An outdoor 10 kW inverter, built 100,000 times a year to IP65, needs its front closed over a tub whose flange measures 520 × 465 mm and has a 1 mm rubber web round its edge; depths run forward from the flange's back. An aluminium ring, 522 × 467 mm and 2 mm thick, with corner arcs of 228.5, 60.5 and 228.5 mm radius, fits inside from 4 to 6 mm and takes the pull of all the screws, while the tallest parts behind reach 23.2 mm. Three lamps 15 mm apart and a WLAN aerial look out through a round-ended lens of 43.7 × 9.7 mm, centred 150 mm below the middle, an earth post stands on the inside at x = −196, 186 mm down, and part of 25 W of waste heat must leave this way.

No screw pulls on this part directly and it carries little but the lamps, so thin sheet is enough. I draw it from 1.5 mm 5052-H32: aluminium lets heat through, and the ring and earth post can be welded to it before powder coating. The volume pays for the draw tool.

It is 28 mm deep. Its inner face then lies at 26.5 mm, which clears the tallest parts by 3.3 mm. The front edge is rounded to 14 mm, which suits drawing and still leaves 14 mm of straight skirt for the ring to sit in.

The front has no screw holes, so there is nothing there to seal except the lamp window. That is a slot of 44 × 10 mm, 0.15 mm clear of the lens all round. The WLAN aerial needs it as much as the lamps do, since sheet metal would block the signal.

The model, in build123d:

```python
"""Cover. z = 0 is the back of the tub's flange and z points backward, so the front lies at z = -28; y is up, and x runs to the left as seen from the front."""

from functools import cache
from math import cos, radians, sin
from build123d import *

CASE_W, CASE_H = 525, 470
CORNER_R, BLEND_R, BLEND_ANGLE = 62, 230, 12  # each corner is three arcs
COVER_T, COVER_DEPTH, COVER_EDGE_R = 1.5, 28, 14
LENS_AT = (0, -150)
LENS_WINDOW = (44, 10)


def level(z):
    return Plane.XY.offset(z)


def case_outline(inset, z=0):
    run = BLEND_R - (BLEND_R - CORNER_R) * (cos(radians(BLEND_ANGLE)) - sin(radians(BLEND_ANGLE)))
    with BuildSketch(level(z)) as outline:
        with BuildLine():
            last = Line((CASE_W / 2 - inset, run - CASE_H / 2), (CASE_W / 2 - inset, CASE_H / 2 - run))
            for side in (CASE_W, CASE_H, CASE_W, None):
                for radius, angle in ((BLEND_R, BLEND_ANGLE), (CORNER_R, 90 - 2 * BLEND_ANGLE), (BLEND_R, BLEND_ANGLE)):
                    last = JernArc(last @ 1, last % 1, radius - inset, angle)
                if side:
                    last = Line(last @ 1, last @ 1 + (last % 1) * (side - 2 * run))
        make_face()
    return outline.sketch


@cache
def cover_form(under):
    """The solid bounded by the cover's outside (under = 0) or inside (under = COVER_T)."""
    with BuildPart() as form:
        extrude(case_outline(under), amount=under - COVER_DEPTH)
        fillet(edges().group_by(Axis.Z)[0], COVER_EDGE_R - under)
    return form.part


with BuildPart() as cover:
    add(cover_form(0))
    add(cover_form(COVER_T), mode=Mode.SUBTRACT)
    with BuildSketch(level(-COVER_DEPTH)):
        with Locations(LENS_AT):
            SlotOverall(*LENS_WINDOW)
    extrude(amount=COVER_T, mode=Mode.SUBTRACT)

result = cover.part
```
